Each suction pad of a board lifter hangs from a crossbar by one pin, and rocks about 4° on it. Two of these legs per pad join pad to pin. Datum: the pad's top face and middle.

- Crossbar: 80 wide, underside 15 above the pad.
- Pin: 15.8 across, 45 above the pad, running across the crossbar.
- Pad plate: for each leg three blind M6 threads, 10 deep, 28 from the middle and 23 apart.
- Two springs, 22 across, stand between pad and crossbar, 50 either side of the pin's line.
- Each pad carries half of 500 kg.
- 100 a year; the legs get knocked against racks.

A leg that stands up beside the crossbar and screws down beneath it is an angle, so I saw it from rolled 80 x 40 x 8 section in S355. That saves folding and welding.

The foot points inward, under the crossbar. Foot and button heads take 8 + 3.3 of the 15 mm gap, which leaves enough for the rocking. The legs stand 81 apart, 1 more than the bar.

Each leg carries 1.2 kN. From the middle of the leg to the screws is 16.5, so the foot sees 20 N m, or 38 MPa on the 50 x 8 that the three holes leave of its section, which is little for S355. The springs limit the width: at 70 the leg ends 4 short of them. A 16 hole takes the pin, three 6.6 holes the screws. Paint is masked at the pin hole.

The part in OpenSCAD (millimetres):

```openscad
// Pad fork. One leg; the rolled angle's root radius is left off.
//
// x runs inward from the leg's outer face, which stands 48.5 from the pad's middle; y runs up from the pad's top face, z along the crossbar.

$fn = 96;

eps = 0.01;
CLEAR_6 = 6.6;  // ISO 273, medium
CROSSBAR_W = 80;
CROSSBAR_Z = 140;
PAD_TOP = 95;
// two angles EN 10056, feet inward
FORK_H = 80;
FORK_FOOT = 40;
FORK_T = 8;
FORK_W = 70;
FORK_GAP = CROSSBAR_W + 1;
FORK_OUT = FORK_GAP / 2 + FORK_T;
FORK_SCREWS = [for (y = [-23, 0, 23]) [28, y]];  // close to the legs
PAD_PIN_D = 16;
PAD_DROP = CROSSBAR_Z - PAD_TOP;

module angle() {
    linear_extrude(FORK_W, center = true)
        union() {
            square([FORK_FOOT, FORK_T]);
            square([FORK_T, FORK_H]);
        }
}

// Along +z, open at both ends
module drill(d, depth) {
    translate([0, 0, -eps])
        cylinder(d = d, h = depth + 2 * eps);
}

difference() {
    angle();
    translate([0, PAD_DROP, 0])
        rotate([0, 90, 0])
            drill(PAD_PIN_D, FORK_T);
    for (s = FORK_SCREWS)
        translate([FORK_OUT - s[0], 0, s[1]])
            rotate([-90, 0, 0])
                drill(CLEAR_6, FORK_T);
}
```
